A robot's cables rise through the middle of its swivel joint, which is full of grease. Design the fixed part that keeps the two apart.

Heights are from the base's underside, all on the swivel axis:
- The base offers an 80 mm bore from 92 to 115.5, with a flat face round its top.
- From there to 192 the surrounding bore is 112.
- From 192 to 286, turning parts leave a bore of 84.
- A lip seal 80 × 100 × 10 in the turret runs on your part from 309 to 319.
- A cable grip that turns with the turret starts at 354.
- A push-in plastic bushing, made for a 72 mm bore, goes into your part's lower end and keeps the cables off its edge. Its own bore is 68.

The cables form a bundle 58 mm across. The turret turns 180° each way at up to 110°/s. There is no load beyond the seal's drag and the cables' rubbing. We need 1,000 a year.

A plain steel tube does this, turned from S355 tube stock. The bore stays as drawn at 72 mm, which takes the bushing and leaves 7 mm all round the bundle, or 5 mm inside the bushing.

The foot is turned 0.09 mm over 80 and pressed 20.5 mm deep into the base, so it needs no screws in the grease. An 88 mm collar above it stands on the base's face and sets the height. The collar stops at 185.5, which is 6.5 mm below the turning parts, since it would not pass their 84 mm bore.

Above the collar the tube is 80 mm outside. That fits the lip seal and leaves 2 mm all round inside the turning parts. The top ends at 352, past the seal and 2 mm short of the turning grip. The ends have 1 mm chamfers, except on the upper end's outside. The lower outside chamfer leads the tube into the press fit. The upper one leads the seal's lip on as the turret comes down. At 1 mm it would bring the end down only to 78 mm, where a seal of this size wants 75.5 mm or less, and the lip might fold or be cut. So it is 2.3 mm deep and 6 mm long, which brings the end to 75.4 mm and leaves a flat 0.7 mm wide beside the bore's chamfer.

CAD program (build123d, mm):

```python
"""Cable tube."""

import math
from build123d import *

PRESS = {18: 0.05, 25: 0.05, 32: 0.06, 46: 0.07, 60: 0.08, 80: 0.09}  # goes onto bushes and tubes, by diameter
DECK_TOP = 120
CABLE_TUBE = (80, 4, 95, 352)  # diameter, wall, from, to
SEAL_LEAD = (2.3, 6)  # the upper end leads the seal's lip on: off the radius, length
PILOT_HIGH = 4
ADD, CUT = Mode.ADD, Mode.SUBTRACT
HERE = Location()


def closed(runs):
    """The face inside arcs (three points each) and corners (one point), joined by lines."""
    edges = []
    for run, following in zip(runs, runs[1:] + runs[:1]):
        if len(run) == 3:
            edges.append(Edge.make_three_point_arc(*run))
        if (following[0] - run[-1]).length > 1e-6:
            edges.append(Edge.make_line(run[-1], following[0]))
    return Face(Wire(edges))


def outline(points):
    """A sketch through corners (x, y) or (x, y, radius)."""
    if sum(a[0] * b[1] - a[1] * b[0] for a, b in zip(points, points[1:] + points[:1])) < 0:
        points = points[::-1]
    runs = []
    for before, corner, after in zip(points[-1:] + points, points, points[1:] + points[:1]):
        p = Vector(*corner[:2])
        if len(corner) == 2:
            runs.append([p])
            continue
        u, v, r = (Vector(*before[:2]) - p).normalized(), (Vector(*after[:2]) - p).normalized(), corner[2]
        half = math.acos(u.dot(v)) / 2
        runs.append([p + u * (r / math.tan(half)), p + (u + v).normalized() * (r / math.sin(half) - r), p + v * (r / math.tan(half))])
    return closed(runs)


def turned(profile, places=HERE, mode=ADD):
    """Revolves corners (r, z) or (r, z, radius) about the z of each place."""
    solid = Solid.revolve(Plane.XZ * outline(list(profile)), 360, Axis.Z)
    add([place * solid for place in (places if isinstance(places, list) else [places])], mode=mode)


def stepped(start, steps, bore=0, edge=0.5):
    """A shaft of (diameter, up to z) steps, with both ends chamfered."""
    profile, z = [], start
    for d, end in steps:
        profile += [(d / 2, z), (d / 2, end)]
        z = end
    (r0, _), (r1, _) = profile[0], profile[-1]
    inner = [(bore / 2 + edge, z), (bore / 2, z - edge), (bore / 2, start + edge), (bore / 2 + edge, start)] if bore else [(0, z), (0, start)]
    turned([(r0 - edge, start), (r0, start + edge), *profile[1:-1], (r1, z - edge), (r1 - edge, z), *inner])


d, wall, low, high = CABLE_TUBE
seat = DECK_TOP - PILOT_HIGH - 0.5
with BuildPart() as tube:
    stepped(low, [(d + PRESS[d], seat), (d + 8, seat + 70), (d, high)], d - 2 * wall, 1)
    r, (off, lead) = d / 2, SEAL_LEAD
    turned([(r - off, high), (r, high - lead), (r + 1, high - lead), (r + 1, high)], mode=CUT)

result = tube.part
```
